- Carries one motor of a racing quadcopter, and is the piece expected to break in a crash.
- Datum: motor axis, x outward along the arm, in mm.
- Motor: base 27.4 mm across, M3 threads 3.6 mm deep in a cross at 45 degrees to the arm, on 16 and 19 mm circles, screws 8 mm long from below. A 6 mm shaft clip sits at its centre.
- Root: pinched between two plates whose edge crosses the axis at x = -76. M3 screws at (-84.2, -3.1) and (-82.4, 7.1).
- A third M3 screw passes at (-91.0, 15.2).
- The opposite arm begins at the line through (-108.4, 15.1) and (-92.6, -13.9).
- Load: 7.5 N upward at the motor; motor and propeller weigh 36 g.
- The same piece must serve all four corners, left and right.
- Low price matters more than stiffness. 8,000 a year.

One piece for both hands means a flat part that can be turned over: plain through holes and no countersinks. I rout it from 5 mm phenolic laminate, which is cheap enough to break. An 8 mm screw then enters the motor by 3 mm and cannot bottom in the 3.6 mm thread.

The shank is 12 mm wide. At 7.5 N and 76 mm the stress is 570 / 50 = 11 MPa. The sag is 1.25 mm at 7 GPa, and with 9 g of pad and screws on top of the 36 g the arm rings near 58 Hz, which is soft and has to be tested in flight.

The pad widens to 25 mm under the motor. Four slots take either screw circle, and a 7 mm hole clears the clip. The pointed end runs 27 mm past the axis, so it meets an obstacle before the motor does.

The two root screws are only 10 mm apart, so their play would let the arm swing. A step in the root rests against the third screw and stops it toward -y. Toward +y a knock can still shift the motor by the screws' play, about 0.8 mm. The root ends 0.1 mm short of the opposite arm's line.

CAD program (FreeCAD, mm):

```python
"""Arm."""

import math

import FreeCAD as App
import Part
from FreeCAD import Vector

MOTOR_X, MOTOR_Y = 72, 88  # rotor axes from the middle of the stack
ARM = 5
ARM_WIDTH, ARM_ANGLE = 12, 61.5  # angle from the fore-and-aft axis
M3_HOLE = 3.2
FIT_HOLE = 3.1  # close holes in the lower plates and the arms: their screws locate them
ROOT_A, ROOT_B = (34.5, 12.5), (26.5, 19)  # the two screws of an arm's root
STACK = 30.5  # standard flight stack pattern, M3
MOTOR_HOLES = (16, 19)  # standard 22xx motor base, M3 in a cross
CLIP_HOLE = 7
TIP_SLOT, TIP_SLOT_X = (7, 3), 19
ROOT_GAP = 0.1  # left and right arms butt on the middle line
ROOT_STEP = (STACK - FIT_HOLE) / 2  # a step in the root lies against the stack screw, so that a knock cannot swing the rotor in toward the pack
ARM_PAD = [(-19, ARM_WIDTH / 2, 10), (-8, 12.5, 10), (6, 12.5, 15), (19, 8, 15), (28.5, 0, 2.5)]  # along the arm from the motor
ARM_FLARES = (-74, -62)  # where the shank widens to the root, outer and inner edge
ARM_ROOT = [(40, 12, 10), (33.5, ROOT_GAP, 1.5), (7, ROOT_GAP, 1.5), (14.2, ROOT_STEP, 1), (16.2, ROOT_STEP, FIT_HOLE / 2), (21.9, 23.5, 10)]


def rounded(corners):
    """A face through corners (x, y, radius)."""
    points = [Vector(x, y, 0) for x, y, _ in corners]
    arcs = []
    for i, (x, y, radius) in enumerate(corners):
        p = points[i]
        to_last = (points[i - 1] - p).normalize()
        to_next = (points[(i + 1) % len(points)] - p).normalize()
        half = to_last.getAngle(to_next) / 2
        length = radius / math.tan(half)
        middle = (to_last + to_next).normalize() * (radius / math.sin(half) - radius)
        arcs.append((p + to_last * length, p + middle, p + to_next * length))
    edges = []
    for i, arc in enumerate(arcs):
        edges.append(Part.Arc(*arc).toShape())
        edges.append(Part.LineSegment(arc[2], arcs[(i + 1) % len(arcs)][0]).toShape())
    return Part.Face(Part.Wire(edges))


def flipped(corners):
    return [(x, -y, r) for x, y, r in reversed(corners)]


def on_arm(x, y):
    """A point of the frame's rear right quarter, along and across that arm from its motor."""
    p = App.Rotation(Vector(0, 0, 1), -ARM_ANGLE).multVec(Vector(x - MOTOR_X, y - MOTOR_Y, 0))
    return p.x, p.y


def slot(start, end, width):
    """A cutter for a slot along x, between the centres of its round ends."""
    r = width / 2
    a, b = Vector(start, -r, 0), Vector(end, -r, 0)
    c, d = Vector(end, r, 0), Vector(start, r, 0)
    wire = Part.Wire([
        Part.LineSegment(a, b).toShape(),
        Part.Arc(b, Vector(end + r, 0, 0), c).toShape(),
        Part.LineSegment(c, d).toShape(),
        Part.Arc(d, Vector(start - r, 0, 0), a).toShape(),
    ])
    return Part.Face(wire).extrude(Vector(0, 0, ARM))


outer, inner = ARM_FLARES
root = [(outer, -ARM_WIDTH / 2, 20), *[(*on_arm(x, y), r) for x, y, r in ARM_ROOT], (inner, ARM_WIDTH / 2, 14)]
arm = rounded(root + ARM_PAD + flipped(ARM_PAD[:-1])).extrude(Vector(0, 0, ARM))

holes = [Part.makeCylinder(CLIP_HOLE / 2, ARM)]
motor_slot = slot(MOTOR_HOLES[0] / 2, MOTOR_HOLES[1] / 2, M3_HOLE)
for angle in (45, 135, 225, 315):
    holes.append(motor_slot.rotated(Vector(0, 0, 0), Vector(0, 0, 1), angle))
tip_reach = (TIP_SLOT[0] - TIP_SLOT[1]) / 2
holes.append(slot(TIP_SLOT_X - tip_reach, TIP_SLOT_X + tip_reach, TIP_SLOT[1]))
for screw in (ROOT_A, ROOT_B):
    holes.append(Part.makeCylinder(FIT_HOLE / 2, ARM, Vector(*on_arm(*screw), 0)))

result = arm.cut(holes)
Part.show(result)
```
